- Needed: 2,400 a year, for the drive and idler shafts of a modular-belt conveyor.
- The acetal belt has a pitch of 25.4 mm and is 12 thick, with its hinge rods at mid-thickness. The upper run's rods pass 50 mm above the shaft's axis.
- Knuckles 6 mm wide sit every 12.7 mm across the belt, one of them over the sprocket's middle. Each reaches 5 mm behind its rod. Behind it is a pocket, open below and 6 mm wide at its mouth, where the belt can be pushed.
- The shaft is 30 mm square with 1 mm corner radii. Stops on it are 33.1 mm apart, or 32.6 for the sprocket that tracks the belt. The others must slide along the shaft as the belt's width changes.
- Worst case: 1,060 N of belt pull, shared by four sprockets, so 265 N each. Speed is up to 96 rpm.
- It runs dry, in dust, at 0 to 40 °C.

Twelve teeth give a pitch radius of 12.7 / sin 15° = 49.1 mm, just under the belt's line at 50. Thirteen would give 53.1 and lift the belt off its running surface.

At 2,400 a year a mould pays. PA6 is tough, and it runs dry against acetal better than acetal would against itself.

Two rows of teeth, 25.4 mm apart, enter pockets on either side of the middle knuckle and share the load, 133 N a tooth. At 4.6 mm wide they have 0.7 mm of room on each side in the pocket's mouth. The rim's radius of 41.2 mm lies 0.2 under the belt's inner face at the middle of a row.

The body is 32 mm wide, which leaves 0.3 mm of play each way between the closer stops. The bore is 30.3 mm square at the middle plane and widens toward both faces, so the sprocket leaves the mould and slides on the shaft.

Rim and hub are 3 mm thick, joined by eight 2.4 mm spokes. These even walls cool alike. Two slides form the rim between the tooth rows.

The part in CadQuery (millimetres):

```python
"""Belt sprocket. Its two rows of teeth are guided in the belt's pockets, and push on the knuckles; all walls taper from its middle plane."""

import math
import cadquery as cq

DRAFT = 1
BORE_DRAFT = 0.6
ROOT_R = 0.6
PITCH = 25.4
LANE = 6.35
TEETH = 12
CHORD_R = PITCH / 2 / math.tan(math.pi / TEETH)
TOOTH = [(1.8, -8.5), (5.8, -3.2), (5.8, 1.5), (6.6, 3.5), (8.6, 3.5), (11.5, -8)]  # behind a rod, and above the line of the rods
TOOTH_W, TOOTH_ROWS, TOOTH_BLEND, TOOTH_LEAN = 4.6, 4 * LANE, 3, 2
TOOTH_FROM = (TOOTH_ROWS - TOOTH_W) / 2
SPROCKET_RIM_R, SPROCKET_W, SPROCKET_WALL, SQUARE_CORNER = 41.2, 32, 3, 1
SPOKES, SPOKE_T, SPOKE_BLEND = 8, 2.4, 0.8
SQUARE = 30
SQUARE_PLAY = 0.3


def outline(points):
    return cq.Face.makeFromWires(cq.Wire.makePolygon([cq.Vector(x, y, 0) for x, y in points], close=True))


def rounded(face, corners, radius):
    """The face with the selected corners rounded."""
    return face.fillet2D(radius, cq.Workplane(obj=face).vertices(corners).vals())


def rounded_square(side, radius):
    return cq.Sketch().rect(side, side).vertices().fillet(radius).reset()


def pin(diameter, height, angle=DRAFT):
    """A round raised from z = 0, with draft."""
    top = diameter / 2 - height * math.tan(math.radians(angle))
    return cq.Workplane(obj=cq.Solid.makeCone(diameter / 2, top, height))


def tooth_gap(radius):
    """The room between a sprocket's two rows of teeth, which widens outward."""
    lean = (radius - SPROCKET_RIM_R) * math.tan(math.radians(TOOTH_LEAN))
    return (
        cq.Workplane("XZ")
        .polyline([(SPROCKET_RIM_R, 0), (SPROCKET_RIM_R, TOOTH_FROM), (radius, TOOTH_FROM + lean), (radius, 0)])
        .close()
        .revolve(360, (0, 0, 0), (0, 1, 0))
    )


def is_root(edge):
    """Whether an edge lies between a tooth and the rim."""
    center = edge.Center()
    top = edge.BoundingBox().zmax
    return math.hypot(center.x, center.y) < SPROCKET_RIM_R and TOOTH_FROM + ROOT_R < top < SPROCKET_W / 2 - ROOT_R


bore = SQUARE + SQUARE_PLAY
hub = bore + 2 * SPROCKET_WALL
profile = outline([(CHORD_R + high, behind - PITCH / 2) for behind, high in TOOTH])
profile = rounded(profile, ">>Y[1]", TOOTH_BLEND)  # driving flank
profile = rounded(profile, ">X", ROOT_R)  # tip
tooth = cq.Workplane(obj=profile).extrude(TOOTH_W, taper=DRAFT).translate((0, 0, TOOTH_FROM))

sprocket = pin(2 * SPROCKET_RIM_R, SPROCKET_W / 2 - TOOTH_FROM).translate((0, 0, TOOTH_FROM))
for i in range(TEETH):  # a rod lies on +x, and it turns clockwise
    sprocket = sprocket.union(tooth.rotate((0, 0, 0), (0, 0, 1), (i + 0.5) * 360 / TEETH))
sprocket = (
    sprocket.edges().filter(is_root).fillet(ROOT_R)
    .union(cq.Workplane().circle(SPROCKET_RIM_R).extrude(TOOTH_FROM))
    .cut(tooth_gap(2 * SPROCKET_RIM_R))
)

hub_flat = hub / 2 - SQUARE_CORNER - SPROCKET_WALL
windows = (
    cq.Sketch()
    .circle(SPROCKET_RIM_R - SPROCKET_WALL)
    .face(rounded_square(hub, SQUARE_CORNER + SPROCKET_WALL), mode="s")
    .parray(SPROCKET_RIM_R / 2, 0, 360, SPOKES)
    .rect(SPROCKET_RIM_R, SPOKE_T, mode="s")
    .reset()
    .vertices()
    .filter(lambda v: abs(min(abs(v.X), abs(v.Y)) - hub_flat) > 0.01)  # not where the hub's flats run into its round corners
    .fillet(SPOKE_BLEND)
    .reset()
)
openings = (
    cq.Workplane()
    .placeSketch(windows, rounded_square(bore, SQUARE_CORNER))
    .extrude(SPROCKET_W, taper=-BORE_DRAFT)  # well past the end face
)

result = sprocket.cut(openings).mirror("XY", union=True)
```
